In the little finger of a prosthetic hand, one rigid coupling makes the middle joint turn with the knuckle, both through 90 degrees. With the knuckle pivot as origin, the back of the finger as +x and the tip as +y, the middle pivot is at (0, 28). The coupling joins two 2 mm steel pins, at (3.21, 4.59) on the palm side and (-5.08, 30.37) on the end segment when the finger is straight. It moves in a slot 1.7 mm wide that clears 4.4 mm across its path. At full closing its centre line passes 3.6 mm from the knuckle's axis, where a wall of 2.1 mm radius surrounds the pivot pin. The strongest grip, 0.47 N m taken wholly at that 3.6 mm lever, pulls it with 130 N. It runs in sweat and grit; 30 are needed a year.

The two pin positions fix the hole distance at 27.08 mm. The load is a pull, so a flat strip does the job. I cut it by laser from 1.2 mm phosphor bronze, which runs well on steel pins and does not rust, and leaves 0.25 mm each side in the slot. The holes are reamed to 2.03 mm, because a laser-cut hole is too rough for a bearing.

The eyes are 3.8 mm across. Beside a hole that leaves (3.8 - 2.03) x 1.2 = 2.1 mm2, so 130 N gives 61 MPa, far below the bronze's yield.

Between the eyes the strip narrows to 2.2 mm. At full closing its edge is then 3.6 - 1.1 = 2.5 mm from the knuckle's axis, and clears the 2.1 mm wall by 0.4 mm. A strip as wide as the eyes would hit it.

CAD program (CadQuery, mm):

```python
"""Little link, lying flat: the origin is the centre of the palm-side pin's hole, not the knuckle pivot; +x runs to the end segment's pin, and z through the thickness."""

import math

import cadquery as cq

FINGERS = {
    "little": (136, 28, 21), "ring": (139.5, 32, 24), "middle": (144, 32, 26), "index": (142, 30, 24.5)}
THUMB_FIRST = 31
CRANK, FORK_CRANK, END_CRANK = 5.6, 55, 155  # its pins' distance from their pivots, and their angles from the back toward the tip
LINK_T = 1.2
LINK_W = 2.2
LINK_EYE = 3.8
LINK_PIN = (2, 5)
RUNNING = 0.03


def polar(r, angle):
    """A point of a segment's side view, so many degrees from its back toward its tip."""
    return cq.Vector(r * math.cos(math.radians(angle)), r * math.sin(math.radians(angle)))


FORK_PIN, END_PIN = polar(CRANK, FORK_CRANK), polar(CRANK, END_CRANK)


def link_length(length):
    return (cq.Vector(0, length) + END_PIN - FORK_PIN).Length


FIRST_L = {**{name: sizes[1] for name, sizes in FINGERS.items()}, "thumb": THUMB_FIRST}
length = FIRST_L["little"]

eyes = [(0, 0), (link_length(length), 0)]
link = (
    cq.Workplane("XY")
    .moveTo(link_length(length) / 2, 0)
    .rect(link_length(length), LINK_W)
    .extrude(LINK_T)
    .union(cq.Workplane("XY").pushPoints(eyes).circle(LINK_EYE / 2).extrude(LINK_T))
    .faces(">Z")
    .workplane(origin=(0, 0, LINK_T))
    .pushPoints(eyes)
    .hole(LINK_PIN[0] + RUNNING)
)

result = link
```
